- Plain bearing for one end of a brush roller in a pool robot; it takes the wear in place of the frame and must be cheap to replace.
- Datum: the roller's axis and the inner face of the frame's arm; outward is positive.
- Journal: acetal, 12.1 mm across at −2 and 11.8 mm at its end, +11, with a 0.6 mm radius at its root on the wheel.
- Wheel face turning at −1.5.
- Seat in the arm: a slot 16.1 mm wide at 0 and 16.3 mm at +11, round at its closed end and open toward the end of the robot.
- A rib of the side panel closes the slot 8.2 mm from the axis.
- Load: up to 164 N toward the closed end, 69 rpm, both directions, in gritty pool water without grease.
- 120,000 a year.

Grit will wear this bearing, so it has to drop out with the roller. The outline follows the slot: round on the loaded side, square with 3 mm corners toward the opening. The square end lies between the slot's flat sides and cannot turn, so no screw or glue is needed, and the panel's rib keeps it in.

HDPE slides well on acetal in water and costs little. Pressure is 164 / (12 × 12.25) = 1.1 MPa at only 0.04 m/s, once the whole length carries. A new bush does not get there at once: its body narrows by 0.5° toward the end while the slot widens by as much, so it rests near the arm's inner face and stands 0.2 mm off the seat at +11. If only 2 mm carry, pressure is 164 / (12 × 2) = 6.8 MPa. That is well under the yield of HDPE, about 25 MPa, but the inner end wears first.

The bore is 12.35 mm, narrowing by 0.5° with the journal, so play stays between about 0.25 and 0.3 mm. A 22 mm flange, 1.1 mm thick, fills most of the 1.5 mm between wheel and arm and takes side thrust. A 45° lead-in clears the radius at the journal's root.

The part in CadQuery (millimetres):

```python
"""Roller bush. Takes the wear of a roller's journal, and comes out with the roller. Its square end, toward +x, keys it in the frame's seat. z runs outward along the roller's axis from the middle of the robot, so the arm's inner face lies at z = 196"""

import cadquery as cq

JOURNAL_D = 12
BUSH_D, BUSH_FLANGE_D, BUSH_FLANGE = 16, 22, 1.1
ARM_X = 196
ARM_END = 207
CORNER_R = 3

r, face = BUSH_D / 2, ARM_X - 0.15
bottom = face - BUSH_FLANGE

flange = cq.Workplane("XY", origin=(0, 0, bottom)).circle(BUSH_FLANGE_D / 2).extrude(BUSH_FLANGE)

body = (
    cq.Workplane("XY", origin=(0, 0, face))
    .moveTo(0, -r)
    .lineTo(r - CORNER_R, -r)
    .tangentArcPoint((r, -r + CORNER_R), relative=False)
    .lineTo(r, r - CORNER_R)
    .tangentArcPoint((r - CORNER_R, r), relative=False)
    .lineTo(0, r)
    .threePointArc((-r, 0), (0, -r))
    .close()
    .extrude(ARM_END - face, taper=0.5)
)

bore = (
    cq.Workplane("XY", origin=(0, 0, bottom))
    .circle((JOURNAL_D + 0.35) / 2)
    .extrude(ARM_END - bottom, taper=0.5)
)
lead_in = (
    cq.Workplane("XY", origin=(0, 0, bottom))
    .circle((JOURNAL_D + 1.3) / 2)
    .extrude(0.6, taper=45)
)

result = flange.union(body).cut(bore).cut(lead_in)
```
